- Holds a drive pinion on its reducer shaft, drawn up against the shaft's collar.
- Datum: the pinion's outer end face. The shaft is 22 mm thick and ends 2 mm inside that face. It has an M8 thread in its end, 19 mm deep.
- The pinion's keyway reaches 14.1 mm from the axis at its corners, and the key must not work its way out. The tooth roots lie 27.5 mm from the axis.
- Spur teeth, so hardly any axial load; the drive reverses all day.
- Room: a fixed beam face lies 12 mm in front of the pinion, and switch cams pass 18 mm from the axis.
- Oil mist and workshop air.
- 240 a year.

The room decides this piece. A normal screw head on a washer would stand 8 mm proud and come too near the beam, so the M8 is countersunk and the whole thing ends 6 mm from the pinion.

The outside is 32 mm. With its 0.5 mm chamfer it still covers the keyway's corners by 1.4 mm, and it passes the cams with 2 mm to spare. Because the shaft ends 2 mm short, the washer presses on the pinion and not on the shaft. At 6 mm thickness, about 1.5 mm of straight hole is left under the countersink, and an M8 x 20 screw still gets 12 mm of thread.

It is turned from S235 bar and parted off. The seat is faced so that it draws the pinion up square. Zinc keeps off rust.

CAD program (CadQuery, mm):

```python
"""Shaft washer."""

import cadquery as cq

CLEAR = {4: 4.5, 5: 5.5, 6: 6.6, 8: 9, 10: 11, 12: 13.5, 16: 17.5}
SUNK_HEAD = 2.24  # ISO 10642, times the thread
LEAD_IN = 0.5
SHAFT_WASHER_D, SHAFT_WASHER_T = 32, 6

washer = (
    cq.Workplane("XY")
    .circle(SHAFT_WASHER_D / 2)
    .extrude(SHAFT_WASHER_T)
    .edges("%CIRCLE")
    .chamfer(LEAD_IN)
    .faces(">Z")
    .workplane(origin=(0, 0, SHAFT_WASHER_T))
    .cskHole(CLEAR[8], SUNK_HEAD * 8, 90)
)

result = washer
```
